- Right-hand post of a fixed bridge over a glue robot's tables; it joins base and beam and hides a motor lead.
- Datum: x outwards from the post's inner face, y back from the machine's front, z up from the bench.
- Base, at x = 0: M6 threads at y 468 and 552, z 35 and 95; 6 mm dowels at y 510, same heights; a 30 mm cable hole at y 524, z 65.
- Beam end, at x = 0: M6 threads at y 501.5 and 539.5, z 404.5 and 489.5; 5 mm dowels at y 501.5, z 412.5 and 481.5.
- Motor lead, 5 mm, enters at y 557, z 447, through a snap-in bush for a 10.5 mm hole in a wall of up to 4 mm.
- Beam cover in front: M4 at x 23, z 431 and 463.
- A cap closes the top at z 498, with M4 screws at x 28, y 458 and 512.
- Room: y 449.5 to 570, and 50 mm outwards.
- Load: 79 N sideways at z 447, half the drive's peak thrust.
- 300 a year, indoors.

The post must be stiff sideways, hollow for the lead and flat where it meets base and beam. An extruded 6063-T6 box of 35 x 120 mm with 4 mm walls does all three.

Its two wide walls alone give 2 x 480 x 15.5² = 230,000 mm⁴ about the weak axis. As a free cantilever from the upper base screws, 79 N x 352 mm is 28 N m. That bends the post by about 0.07 mm and stresses it by only a few MPa. The beam joins it to a second post, which stiffens it further.

The M6 screws clamp only the inner wall. Their heads pass through 10.5 mm holes in the outer wall, so tightening can't crush the box. The inner wall is reamed 0.03 mm over the dowels, so the post can be pushed onto base and beam together.

Solid ports inside the section hold the cap's two M4 threads. The 30 mm cable hole is chamfered by 0.5 mm at both ends. A chamfer at x = 0 alone would lie against the base and leave a sharp edge inside the post at x = 4, just where the lead bends over it. A cutter that goes in through the hole chamfers that edge from behind.

CAD program (build123d, mm):

```python
"""Column right."""

import math
from collections import namedtuple
from functools import cache
from build123d import *

PITCH = {3: 0.5, 4: 0.7, 5: 0.8, 6: 1, 8: 1.25}
CLEAR = {3: 3.4, 4: 4.5, 5: 5.5, 6: 6.6, 8: 9}
KEY_HOLE = 10.5  # lets an M6 cap screw through an outer wall
LEAD_IN, RUN_OUT, REAM_STOCK, REAM_RUN_OUT = 0.5, 3, 0.2, 1  # a tap's run-out is in pitches
SLIP = 0.03
MOTOR_LEAD = 56
BASE_W = 680
BASE_Z = 15
BASE_D = 570
HALF = BASE_W / 2
WALL = 4
SEAM = 0.5
PAD_Z = (35, 95)  # heights of the base's M6 threads and dowels
COLUMN_W, COLUMN_Y, TOP_Z = 35, 450, 498
COLUMN_GROOVES = (460, 560)
COLUMN_SCREWS, COLUMN_DOWELS = [(y, z) for y in (468, 552) for z in PAD_Z], [(510, z) for z in PAD_Z]
CAP_SCREW_X, CAP_SCREW_Y = 28, (458, 512)  # x from the column's inner face
BEAM_H = 102
BEAM_Z = TOP_Z - BEAM_H / 2
BEAM_FLOOR_Y, BEAM_REAR_Y = 496, 545
BEAM_BACK = BEAM_FLOOR_Y - BEAM_REAR_Y
BEAM_PORTS = [(v, w) for v in (-42.5, 42.5) for w in (-5.5, BEAM_BACK + 5.5)]
BEAM_DOWELS = [(-34.5, -5.5), (34.5, -5.5)]
BEAM_COVER_SCREWS = (726, 32)
DUCT_Y, DUCT_Z, DUCT_D, DUCT_TOP_Z, DUCT_TOP_D, LEAD_HOLE = 524, 65, 30, 482, 22, 10.5  # cable ways
BUSH_HEAD = 12
FLOOR = 5
Belt = namedtuple("Belt", "name pitch wheel_d flange_d back groove depth bore bearing")
HTD = Belt("3M", 3, 18.34, 23, 1.2, 2, 1.2, 10, 624)
Stage = namedtuple("Stage", "name seat idler motor rail_from rail_l low travel length block pose home belt")
X_STAGE = Stage("X", 13, -288.5, 295, -310, 620, -250, 500, 100, 31, -28, -1, HTD)
SENSOR_V = 35.5
BOX_H = 206
BOX_Y = 445
BOX_AT = (-HALF - COLUMN_W, BOX_Y, TOP_Z - BOX_H)
BOX_SCREWS = [(52, 178), (80, 38)]
VALVE_LEAD = (87, 173)
AXES = {"X": Vector(1, 0, 0), "Y": Vector(0, 1, 0), "Z": Vector(0, 0, 1)}
CUT = Mode.SUBTRACT


def normal(side):
    return AXES[side[1]] * (1 if side[0] == "+" else -1)


def on(side, level, spot):
    """The point of a face that looks to side; spot holds the other two coordinates in the order x, y, z."""
    k = "XYZ".index(side[1])
    return Vector(*spot[:k], level, *spot[k:])


def grid(a, b, at=(0, 0)):
    return [(at[0] + i * a / 2, at[1] + j * b / 2) for i in (-1, 1) for j in (-1, 1)]


def segments(corners):
    """Lines (start, end) and arcs (start, middle, end) of an outline of corners (a, b) or (a, b, radius)."""
    turns = []
    for before, corner, after in zip(corners[-1:] + corners[:-1], corners, corners[1:] + corners[:1]):
        c = Vector(*corner[:2])
        if len(corner) < 3 or not corner[2]:
            turns.append((c,))
            continue
        a, b = (Vector(*before[:2]) - c).normalized(), (Vector(*after[:2]) - c).normalized()
        half = math.acos(a.dot(b)) / 2
        leg = corner[2] / math.tan(half)
        turns.append((c + a * leg, c + (a + b).normalized() * corner[2] * (1 / math.sin(half) - 1), c + b * leg))
    out = []
    for turn, following in zip(turns, turns[1:] + turns[:1]):
        if len(turn) == 3:
            out.append(turn)
        if (following[0] - turn[-1]).length > 1e-6:
            out.append((turn[-1], following[0]))
    return out


def profile(outline, *voids):
    with BuildSketch() as sketch:
        for corners in (outline, *voids):
            with BuildLine():
                for part in segments(corners):
                    Line(*part) if len(part) == 2 else ThreePointArc(*part)
            make_face(mode=Mode.ADD if corners is outline else CUT)
    return sketch.sketch


def prism(axis, start, end, outline, *voids, mode=Mode.ADD):
    """Extrudes an outline along an axis; its corners hold the other two coordinates in the order x, y, z."""
    plane = {"X": Plane.YZ.offset(start), "Y": Plane.XZ.offset(-start), "Z": Plane.XY.offset(start)}[axis]
    extrude(plane * profile(outline, *voids), amount=abs(end - start), dir=AXES[axis] * math.copysign(1, end - start), mode=mode)


Drilling = namedtuple("Drilling", "kind side level spot d depth mouth blind")
hole_table = []  # every hole of the piece being built, for its drilling program


def sink(side, level, spots, d, depth, mouth=0):
    """Cuts round holes into a face; mouth is the diameter of a 90 degree countersink."""
    with Locations(*[Plane(on(side, level, s), z_dir=normal(side)) for s in spots]):
        Cylinder(d / 2, depth, align=(Align.CENTER, Align.CENTER, Align.MAX), mode=CUT)
        if mouth:
            Cone(d / 2, mouth / 2, (mouth - d) / 2, align=(Align.CENTER, Align.CENTER, Align.MAX), mode=CUT)


def drill(side, level, spots, d, depth, mouth=0, kind="drill", blind=False):
    hole_table.extend(Drilling(kind, side, level, s, d, depth, mouth, blind) for s in spots)
    sink(side, level, spots, d, depth, mouth)


def tap(side, level, spots, m, depth, blind=False):
    drill(side, level, spots, m, depth, kind="tap", blind=blind)
    if blind:
        sink(side, level, spots, m - PITCH[m], depth + RUN_OUT * PITCH[m])


def ream(side, level, spots, d, depth, blind=False, run_out=REAM_RUN_OUT):
    drill(side, level, spots, d, depth, d + 2 * LEAD_IN, "ream", blind)
    if blind and run_out:
        sink(side, level, spots, d - REAM_STOCK, depth + run_out)


def column_section(side):
    """Across (x from the inner face, y): two grooves in each wide face, two screw ports for the cap."""
    w, skin, port = COLUMN_W, COLUMN_W - WALL, CAP_SCREW_X - 4
    grooves = [c for y in COLUMN_GROOVES for c in ((0, y - 1.5), (1, y), (0, y + 1.5))]
    outline = [(0, COLUMN_Y, 1), (w, COLUMN_Y, 1), *[(w - a, y) for a, y in grooves], (w, BASE_D, 1), (0, BASE_D, 1), *grooves[::-1]]
    front, middle = CAP_SCREW_Y
    void = [(WALL, COLUMN_Y + WALL, 1), (port - 5, COLUMN_Y + WALL), (port - 5, front + 4, 1), (skin, front + 4),
            (skin, middle - 4), (port, middle - 4, 2), (port, middle + 4, 2), (skin, middle + 4), (skin, BASE_D - WALL, 1), (WALL, BASE_D - WALL, 1)]
    return [[(side * c[0], *c[1:]) for c in loop] for loop in (outline, void)]


BEAM_SCREWS, BEAM_PINS = ([(BEAM_FLOOR_Y - w, BEAM_Z + v) for v, w in spots] for spots in (BEAM_PORTS, BEAM_DOWELS))
X_SENSOR_LEAD = (BEAM_FLOOR_Y - X_STAGE.seat - BUSH_HEAD / 2 - SEAM, BEAM_Z - SENSOR_V)
X_MOTOR_LEAD = (BEAM_FLOOR_Y + FLOOR + MOTOR_LEAD, BEAM_Z)


def column(side):
    out, inward = ("+X", "-X")[::side]
    with BuildPart() as post:
        prism("Z", BASE_Z, TOP_Z, *column_section(side))
        drill(inward, 0, COLUMN_SCREWS + BEAM_SCREWS, CLEAR[6], WALL)
        drill(out, side * COLUMN_W, COLUMN_SCREWS + BEAM_SCREWS, KEY_HOLE, WALL)
        ream(inward, 0, COLUMN_DOWELS, 6 + SLIP, WALL)
        ream(inward, 0, BEAM_PINS, 5 + SLIP, WALL)
        drill(inward, 0, [(DUCT_Y, DUCT_Z)], DUCT_D, WALL, DUCT_D + 2 * LEAD_IN)
        sink(out, side * WALL, [(DUCT_Y, DUCT_Z)], DUCT_D, LEAD_IN, DUCT_D + 2 * LEAD_IN)  # the lead bends over this edge; it is chamfered from behind, through the hole
        tap("-Y", COLUMN_Y, [(side * (x - HALF), z) for x, z in grid(*BEAM_COVER_SCREWS, (0, BEAM_Z))[2:]], 4, 12)
        tap("+Z", TOP_Z, [(side * CAP_SCREW_X, y) for y in CAP_SCREW_Y], 4, 8, blind=True)
        if side > 0:
            drill(inward, 0, [X_MOTOR_LEAD], LEAD_HOLE, WALL)
        else:
            drill(inward, 0, [(DUCT_Y, DUCT_TOP_Z)], DUCT_TOP_D, WALL, DUCT_TOP_D + 2 * LEAD_IN)
            drill(inward, 0, [X_SENSOR_LEAD], LEAD_HOLE, WALL)
            tap(out, -COLUMN_W, [(BOX_Y + y, BOX_AT[2] + z) for y, z in BOX_SCREWS], 4, WALL)
            drill(out, -COLUMN_W, [(BOX_Y + VALVE_LEAD[0], BOX_AT[2] + VALVE_LEAD[1])], LEAD_HOLE, WALL)
    return post.part


@cache
def make_column_right():
    return column(1)


result = make_column_right()
```
